On a walking exoskeleton, straps over both shoulders keep the wearer's trunk upright against the back unit. They are plain webbing, and a training session lasts up to two hours. A cushion is wanted under each one.

What it has to fit:
- Webbing 50 mm wide and 2 mm thick. Over the shoulder its middle line bends through 111° on a radius of 85 mm, then runs straight down the chest for 14 mm before it curves again.
- Behind that bend the strap lies level and free of the body.
- The webbing's edge must not rub the neck.
- The cushion stays on the strap when the wearer takes it off.
- It should follow shoulders of different shapes.
- Clothing lies underneath; indoor use; 120 a year.

A cushion that has to follow many shoulders should be soft and thin, so it is a strip of foam glued to the webbing's underside. It is cut flat and takes the bend as the strap does.

The strip covers just the stretch that touches the body: the whole 111° bend and the 14 mm below it, about 172 mm along its middle. Farther back the strap hangs free, and a pad there would only add bulk.

At 56 mm it is 3 mm wider than the webbing on each side, which puts foam and not a woven edge against the neck. It is 6 mm thick. On an 85 mm bend a thicker strip would be squeezed more along its inner face and would tend to wrinkle there.

The model, in CadQuery:

```python
"""Shoulder pad."""

import math
import cadquery as cq

STRAP_T = 2
YOKE_Z = (442, 470)
SHOULDER_W = 50
SHOULDER_PAD_T = 6
SHOULDER_REACH = 160
CHEST_Z = 303

# The shoulder strap's middle line: level, round the shoulder, then sloping in to the chest
top = YOKE_Z[1] + STRAP_T / 2
corner_x, bend_r = SHOULDER_REACH + 55, 85
chest_y, chest_r = CHEST_Z + 28, 60

lean = math.atan2(corner_x - SHOULDER_REACH, top - chest_y)
bend_reach = bend_r * math.tan((math.pi / 2 + lean) / 2)
chest_reach = chest_r * math.tan(lean / 2)
run = math.hypot(corner_x - SHOULDER_REACH, top - chest_y) - bend_reach - chest_reach

# The pad lies against the inside of the strap
outer_r = bend_r - STRAP_T / 2
inner_r = outer_r - SHOULDER_PAD_T


def around(radius, angle, along=0):
    """A point on the bend, moved along the slope."""
    return (
        corner_x - bend_reach + radius * math.cos(angle) - along * math.sin(lean),
        top - bend_r + radius * math.sin(angle) - along * math.cos(lean),
    )


start, middle, end = math.pi / 2, (math.pi / 2 - lean) / 2, -lean

result = (
    cq.Workplane("XY")
    .moveTo(*around(outer_r, start))
    .threePointArc(around(outer_r, middle), around(outer_r, end))
    .lineTo(*around(outer_r, end, run))
    .lineTo(*around(inner_r, end, run))
    .lineTo(*around(inner_r, end))
    .threePointArc(around(inner_r, middle), around(inner_r, start))
    .close()
    .extrude(SHOULDER_W / 2 + 3, both=True)
)
```
